A hotel robot's two stacked compartments each need a left door leaf that wraps the front corner and swings 100 degrees about an upright pin. Positions are from the pin and from the leaf's lower edge. The opening is 351 mm high. It reaches from the robot's centreline, 172 mm toward the middle, to a fixed skin whose edge is 31.5 mm ahead of the pin. The outer surface is given: 98 mm ahead of the pin at the middle, curving at 700 mm radius into an 85 mm corner. A hinge arm offers a pad 68 mm ahead, with four screws 50 and 80 mm toward the middle at heights of 161 and 241 mm. A lock strike is screwed on 86 mm ahead, 135 and 144 mm toward the middle, at 5.5 mm height in the lower compartment and 337.5 mm in the upper. Behind the leaf's foot, up to 20 mm high, lies a tray whose edge is 5.5 mm inside the outer surface; the shut leaf meets a 3 mm pad on it, 112 mm toward the middle. In the upper compartment another tray lies behind the top 24 mm. Each tray is notched from 126 to 163 mm toward the middle, where the strike is screwed on. The drive gives up to 3 N m. 2,000 a year.

The leaf is a curved shell with bosses on its inside, so it is injection moulded in ABS. The wall is 2.5 mm, and the height of 347 mm leaves 2 mm above and below.

A plain shell held at four points would twist when someone pulls its free edge. A grid of ribs, 9 mm high at 32 mm pitch, stiffens it. The ribs are about 1.6 mm thick at the root, two thirds of the wall, to keep sink marks small on the face.

Four 7 mm bosses reach back to the arm's pad for 3.5 mm tapping screws. At 8 mm with one degree of draft, their walls would be about 3 mm thick at the root, more than the leaf's own 2.5 mm, and would leave four sink marks on the face. At 7 mm with half a degree they are 2.4 mm thick. A groove 0.75 mm deep and about 1.7 mm wide runs round each root, bridged by the ribs that cross it. Between these ribs, the largest ball that fits into the plastic at the root is about 2.8 mm across, the same as under a rib. Beside the upper boss at 80 mm, an even grid would have two crossing ribs leave a pit under 1 mm wide and 9 mm deep, too thin for the mould's steel. So the level rib there stands 4 mm higher and the upright one 4 mm nearer to the pin, and both run through the boss. The strike has two seats at the foot and two at the head, so one mould serves both compartments.

The mould opens to the front. Where the leaf ends behind the corner, its surface already leans about 21 degrees to that direction, so the wrap needs no slide. The gate lies on the meeting edge, which the other leaf hides when shut.

CAD program (CadQuery, mm):

```python
"""Door left. The front faces -y, x = 0 is the robot's centreline and z = 0 the leaf's lower edge; the pin stands at x = 172, y = -174."""

import math
import cadquery as cq

THIN_WALL, SEAM, SHEET = 2.5, 2, 2
FRONT = (0, -1, 0)
FAR = 600
BODY = (216, 67, 1300, -272, 85, 700)
TIER = 349
DOOR_H, DOOR_SEAM_Y, DOOR_GAP = TIER - SEAM, -207, 3
FRAME_H = TIER - SHEET
HINGE = (172, -174)
HINGE_Z = 204
BUSH = (10, 15, 1)
ARM_H = 119
ARM_REACH = 41
ARM_FOOT = 68
DOOR_SCREWS, RIB_PITCH, RIB_H = [(x, z) for x in (-50, -80) for z in (-40, 40)], 32, 9
BRACKET_GAP = 61.1
ARM_Z = ARM_H / 2 + BUSH[2] + 0.05 - BRACKET_GAP  # the arm stands on the lower bush, with 1.2 of room between the two for the saw's and the bends' scatter
STRIKE_Y = -260
STRIKE_SCREWS = (28, 37)
BOLT_Z = 7.5


def tan(angle):
    return math.tan(math.radians(angle))


def door_form(inset):
    """The body's front right quarter: three tangent arcs, seen from above, closed along the centreline."""
    half, widest, side_r, front_y, corner_r, front_r = BODY
    side, front = cq.Vector(half - side_r, widest), cq.Vector(0, front_y + front_r)
    a, b, apart = side_r - corner_r, front_r - corner_r, (front - side).Length
    angle = math.atan2(front.y - side.y, front.x - side.x) - math.acos((a * a + apart * apart - b * b) / (2 * a * apart))
    corner = side + cq.Vector(math.cos(angle), math.sin(angle)) * a
    start = cq.Vector(0, front_y + inset)
    arcs = (
        (front, front_r, corner + (corner - front).normalized() * (corner_r - inset)),
        (corner, corner_r, corner + (corner - side).normalized() * (corner_r - inset)),
        (side, side_r, cq.Vector(half - inset, widest)),
    )
    form = cq.Workplane("XY", origin=(0, 0, -60)).moveTo(start.x, start.y)
    for centre, r, end in arcs:
        middle = centre + ((start - centre) + (end - centre)).normalized() * (r - inset)
        form = form.threePointArc((middle.x, middle.y), (end.x, end.y))
        start = end
    return form.lineTo(0, widest).close().extrude(DOOR_H + 120)


def cones(places, d, length, draft, inset):
    """Bosses or core pins that grow from their tips at places to the front, cut off inside the wall."""
    solids = [
        cq.Solid.makeCone(d / 2, d / 2 + length * tan(draft), length, cq.Vector(*at), cq.Vector(*FRONT))
        for at in places
    ]
    return cq.Workplane(obj=cq.Compound.makeCompound(solids)).intersect(door_form(inset))


def make_ribs(columns, rows):
    lying = cq.Workplane("YZ", origin=(8, 0, 0))
    for h in rows:
        lying = lying.polyline([(-274, h - 0.85), (-228, h - 0.45), (-228, h + 0.45), (-274, h + 0.85)]).close()
    standing = cq.Workplane("XY", origin=(0, 0, rows[0] - 16))
    for x in columns:
        standing = standing.polyline([(x - 0.85, -274), (x + 0.85, -274), (x + 0.45, -228), (x - 0.45, -228)]).close()
    return (
        lying.extrude(158)
        .union(standing.extrude(rows[-1] - rows[0] + 32))
        .intersect(door_form(1))
        .cut(door_form(THIN_WALL + RIB_H))
    )


def make_door():
    z, foot = HINGE_Z + ARM_Z - SEAM, HINGE[1] - ARM_FOOT
    bosses = [(HINGE[0] + x, foot, z + dz) for x, dz in DOOR_SCREWS]
    seats = [(x, STRIKE_Y, h - SEAM) for x in STRIKE_SCREWS for h in (BOLT_Z, FRAME_H - BOLT_Z)]  # a lower door has its strike at the foot, an upper one at the top
    columns, rows = [24 + RIB_PITCH * k for k in range(5)], [DOOR_H / 2 + RIB_PITCH * k for k in range(-4, 5)]
    columns[2], rows[6] = HINGE[0] + DOOR_SCREWS[-1][0], z + DOOR_SCREWS[-1][1]  # through the upper boss, as a narrow pit would be left beside it

    leaf = (
        cq.Workplane("XY")
        .box(FAR, FAR, DOOR_H, centered=False)
        .translate((DOOR_GAP / 2, DOOR_SEAM_Y - DOOR_GAP / 2 - FAR, 0))
    )
    lug = (
        cq.Workplane("XZ", origin=(HINGE[0] - ARM_REACH + 2, foot, z))
        .placeSketch(cq.Sketch().rect(1.4, 100).vertices().fillet(0.5))
        .extrude(25, taper=-0.5)
        .intersect(door_form(1))
    )
    return (
        door_form(0)
        .cut(door_form(THIN_WALL))
        .intersect(leaf)
        .cut(cones(bosses, 11, 30, -0.5, THIN_WALL - 0.75))  # leaves a groove round each boss, against sink marks; ribs bridge it
        .union(make_ribs(columns, rows))
        .union(cones(bosses, 7, 30, 0.5, 1))
        .union(cones(seats, 6, 15, 1, 1))
        .union(lug)
        .cut(cones(bosses, 2.9, 30, -0.5, THIN_WALL - 0.3))
        .cut(cones(seats, 2.35, 30, -0.5, THIN_WALL - 0.3))
    )


result = make_door()
```
